- Grips one flat plug blade, 1.40 to 1.65 mm thick, in a 120 V outlet, and passes its current to a busbar.
- 160,000 a year, for sixteen places in each product.
- Datum: centre of the blade slot, back of the outlet's face (mm). The blade lies along x.
- Well: x ±5.75, y ±3.45 from 19 to 12.9 deep. Farther forward only x ±4.1 stays open over that height, and x ±4.7 within y ±1.4. The walls close in by 0.2 toward the face. The ledges so formed must stop the contact from following a plug out.
- Rear plate, 19 to 21 deep: slot 6.06 × 1.2, centred at y −2.8.
- Busbar: front face 28.8 deep, 1.21 thick, slot 5.06 × 1.2 in line with the plate's. The contact has to carry it until it is soldered.
- Current: 16 A continuous.
- Hold: at least 7.6 N on a 1.40 blade, at a friction of 0.27.

A blade pressed from both sides stays centred in its slot, so I use two facing leaves on a folded box. The box is 6 mm long, and its front corners stop against the ledges when a plug is pulled.

The strip is hard-rolled phosphor bronze, 0.91 mm thick, which springs and conducts in one piece. A progressive die bends the leaves and then folds the box shut, with inside radii of three thicknesses at the leaves and two at the fold.

The leaves are 5.4 mm wide and rest 0.7 mm apart, so even the thinnest blade spreads them by 0.7 mm. I estimate 15 N a leaf, which gives 2 × 0.27 × 15 = 8.1 N of hold, to be confirmed by test. Their tips flare to over 3 mm to catch the blade. A 1.2 mm radius eases the root on the fold's side.

One wall of the box runs on as the tail. At the bar it steps in by 0.6 mm a side, and the bar rests on the steps. The pin beyond has 4.1 mm², so 16 A makes 3.9 A/mm².

The part in OpenSCAD (millimetres):

```openscad
// Blade contact.

$fn = 96;
eps = 0.01;

WELL_DEPTH = 19;
BACK_T = 2;
BACK_Z = -WELL_DEPTH - BACK_T;
STRIP = 0.91;
// the box is folded across the strip's rolling direction, the leaves are bent along it
FOLD_R = 2 * STRIP;
LEAF_R = 3 * STRIP;
BOX_FRONT = -13;
BLADE_BOX = [-5, 4.7];  // its open heel and the inside of its fold
LEAF_ROOT = 2;
LEAF_THROAT = -3.5;
LEAF_TIP = -0.6;
BLADE_LEAF = [2.35, 0.1, 1.65];
BLADE_SPAN = [-3.8, 1.6, 1.2];
BLADE_TAIL_W = 2 * (BLADE_BOX[1] - FOLD_R);
PIN_STEP = 0.6;
PIN_OUT = 1.8;
PIN_TAPER = 0.6;
BAR_T = 1.21;
BAR_GAP = 3.6;
BAR_LIFT = 3;  // keeps the iron's heat off the nylon
EARTH_BAR_Z = BACK_Z - BAR_LIFT;
LIVE_BAR_Z = EARTH_BAR_Z - BAR_T - BAR_GAP;

function unit(v) = v / norm(v);
function reverse(list) = [for (i = [len(list) - 1 : -1 : 0]) list[i]];

// Rectangle from the heel to the end, rounded at the end.
module fold_section(heel, end, half, r) {
    hull() {
        translate([heel, -half]) square([end - r - heel, 2 * half]);
        for (y = [-1, 1]) translate([end - r, y * (half - r)]) circle(r);
    }
}

// A strip folded into a U, open at the heel.
module folded_box(heel, fold, gap, front) {
    translate([0, 0, -WELL_DEPTH])
        linear_extrude(front + WELL_DEPTH)
            difference() {
                fold_section(heel, fold + STRIP, gap + STRIP, FOLD_R + STRIP);
                fold_section(heel - eps, fold, gap, FOLD_R);
            }
}

// The root reaches eps into the box.
function leaf_section(gaps, front) =
    let (root = gaps[0] + STRIP / 2, throat = gaps[1] + STRIP / 2, tip = gaps[2] + STRIP / 2)
    [[root, front - eps], [root, front + LEAF_ROOT], [throat, LEAF_THROAT], [tip, LEAF_TIP]];

// The line shifted to its left, with sharp corners.
function beside(points, distance) =
    let (
        last = len(points) - 1,
        normals = [for (i = [0 : last - 1])
            let (d = unit(points[i + 1] - points[i])) [-d.y, d.x]]
    )
    [for (i = [0 : last])
        let (m = normals[max(i - 1, 0)], n = normals[min(i, last - 1)])
        points[i] + (m + n) * (distance / (1 + m * n))];

// Arc that rounds the corner p between a and b.
function bend(a, p, b, r) =
    let (
        u = unit(a - p),
        v = unit(b - p),
        half = acos(u * v) / 2,
        centre = p + unit(u + v) * (r / sin(half)),
        start = p + u * (r / tan(half)) - centre,
        turn = (180 - 2 * half) * sign(cross(v, u)),
        steps = ceil($fn * abs(turn) / 360)
    )
    [for (i = [0 : steps])
        let (t = turn * i / steps)
        centre + [start.x * cos(t) - start.y * sin(t), start.x * sin(t) + start.y * cos(t)]];

function bent_line(p, r1, r2) =
    concat([p[0]], bend(p[0], p[1], p[2], r1), bend(p[1], p[2], p[3], r2), [p[3]]);

// A leaf bent in to the throat and out again to the tip.
module spring_leaf(gaps, front, left, right) {
    middle = leaf_section(gaps, front);
    inner = bent_line(beside(middle, STRIP / 2), LEAF_R, LEAF_R + STRIP);
    outer = bent_line(beside(middle, -STRIP / 2), LEAF_R + STRIP, LEAF_R);
    translate([left, 0, 0])
        rotate([90, 0, 90])
            linear_extrude(right - left)
                polygon(concat(inner, reverse(outer)));
}

// Inside corner where the leaf's edge meets the box
module leaf_corner(gap, front, right, root_r) {
    translate([right, gap + STRIP, front])
        rotate([90, 0, 0])
            linear_extrude(STRIP)
                difference() {
                    translate([-eps, -eps]) square(root_r + eps);
                    translate([root_r, root_r]) circle(root_r);
                }
}

// Outline (x, z) of a tail, whose bar sits at the seat; its top reaches eps into the box.
function tail_outline(width, seat) =
    let (
        pin = width / 2 - PIN_STEP,
        end = seat - BAR_T - PIN_OUT,
        half = [
            [width / 2, -WELL_DEPTH + eps],
            [width / 2, seat],
            [pin, seat],
            [pin, end + 2 * PIN_TAPER],
            [pin - PIN_TAPER, end]
        ]
    )
    concat([for (p = half) [-p.x, p.y]], reverse(half));

// A folded box with spring leaves toward the face and a tail toward the bar.
module contact(box, front, gaps, span, tail) {
    left = span[0];
    right = span[1];
    root_r = span[2];
    gap = gaps[0];

    union() {
        folded_box(box[0], box[1], gap, front);

        for (side = [0, 1])
            mirror([0, side, 0]) {
                spring_leaf(gaps, front, left, right);
                leaf_corner(gap, front, right, root_r);
            }

        translate([0, -gap, 0])
            rotate([90, 0, 0])
                linear_extrude(STRIP)
                    polygon(tail_outline(tail[0], tail[1]));
    }
}

contact(BLADE_BOX, BOX_FRONT, BLADE_LEAF, BLADE_SPAN, [BLADE_TAIL_W, LIVE_BAR_Z]);
```
